A plywood side panel stands in the slots of two posts of a cargo box. At the rear right post something must keep it from jumping out on rough ground. Positions are from the middle of the post's front face, 10 mm below its top.

- Post: 40 mm wide slotted profile. An M8 screw can be set at the datum, in the slot that also holds the panel.
- Panel: top edge 11 mm below the datum; a 6.5 mm hole 25 mm ahead and 37 mm below. Its inner face is 5.1 mm inboard, and an M6 bolt with a 5.2 mm high nut already stands on it.
- The post's inboard slot must stay free, because the end board slides up through it.
- Load: the 2 kg panel, jolted upward.
- Outdoors, wet; 50 a year.

The end board needs the post's inboard slot, so the clip is screwed to the front face, above the side panel in that panel's own slot. A tab 18 mm high fits there: it clears the panel's edge by 2 mm and stays 1 mm under the post's top.

From the tab one fold turns a leg forward, 10.3 mm inboard of the slot's middle. There it lies flat on the nut that stands on the panel, and a second nut clamps it. The leg steps down and forward to its 6.6 mm hole, 25 mm ahead and 37 mm below the screw. It stays within the post's width, so it does not narrow the box.

The load is small, and 2 mm S235 is ample. The clip is laser cut, folded once and zinc plated. The 8.5 mm hole for the M8 screw gives a little play to meet the panel's bolt. The leg's two bottom corners and the tab's two outboard ones are rounded to 4 mm for the hands that load trays. So are the leg's two upper corners, 14 mm ahead and 9 mm above the screw and 37 mm ahead and 25 mm below it; left sharp, they would be in reach of the same hands.

The model, in FreeCAD:

```python
"""Right corner clip."""

import FreeCAD as App
import Part
from FreeCAD import Vector
from math import sqrt

PROFILE = 40
PANEL_T = 9
TONGUE_T = 7.8
CLIP_Z = 1138
CLIP_REACH = 45
CLIP_T = 2
CORNER_CLIP_Z = 1175  # the rear clips are screwed in the side panels' own slots, so that the tailboard's stay open

FACE = PROFILE / 2
CORNER_CLIP_Y = PANEL_T - TONGUE_T / 2 + 5.2  # it lies on a plain M6 nut


def make_left_corner_clip():
    """Origin on the post's front face, at its screw."""
    x, y, z = FACE - CLIP_REACH, CORNER_CLIP_Y, CLIP_Z - CORNER_CLIP_Z

    # flat leg, up to the start of the bend
    outline = [(-2 * CLIP_T, 9), (-2 * CLIP_T, -9), (-10, -9), (-10, z - 12), (x - 12, z - 12), (x - 12, z + 12), (-22, -9), (-14, 9)]
    points = [Vector(u, y, v) for u, v in outline]
    leg = Part.Face(Part.makePolygon(points + points[:1])).extrude(Vector(0, CLIP_T, 0))

    # bend and tab, inner radius CLIP_T
    centre = Vector(-2 * CLIP_T, y - CLIP_T, -9)
    diagonal = Vector(1, 1, 0) / sqrt(2)
    a = Vector(-2 * CLIP_T, y, -9)
    b = Vector(-CLIP_T, y - CLIP_T, -9)
    c = Vector(-CLIP_T, -10, -9)
    d = Vector(0, -10, -9)
    e = Vector(0, y - CLIP_T, -9)
    f = Vector(-2 * CLIP_T, y + CLIP_T, -9)
    section = Part.Wire([
        Part.Arc(a, centre + diagonal * CLIP_T, b).toShape(),
        Part.makeLine(b, c),
        Part.makeLine(c, d),
        Part.makeLine(d, e),
        Part.Arc(e, centre + diagonal * (2 * CLIP_T), f).toShape(),
        Part.makeLine(f, a),
    ])
    tab = Part.Face(section).extrude(Vector(0, 0, 18))
    clip = leg.fuse(tab).removeSplitter()

    # rounded corners of the leg and of the tab's free end
    corners = [Vector(u, y + CLIP_T / 2, v) for u, v in ((-10, z - 12), (x - 12, z - 12), (x - 12, z + 12), (-14, 9))]
    corners += [Vector(-CLIP_T / 2, -10, v) for v in (-9, 9)]
    edges = [edge for edge in clip.Edges if any(edge.CenterOfMass.distanceToPoint(p) < 1e-3 for p in corners)]
    clip = clip.makeFillet(4, edges)

    for at, way, d in ((Vector(0, 0, 0), Vector(1, 0, 0), 8.5), (Vector(x, y, z), Vector(0, 1, 0), 6.6)):
        clip = clip.cut(Part.makeCylinder(d / 2, 4 * CLIP_T, at - way * (2 * CLIP_T), way))
    return clip


def make_right_corner_clip():
    return make_left_corner_clip().mirror(Vector(0, 0, 0), Vector(0, 1, 0))


result = make_right_corner_clip()
Part.show(result)
```
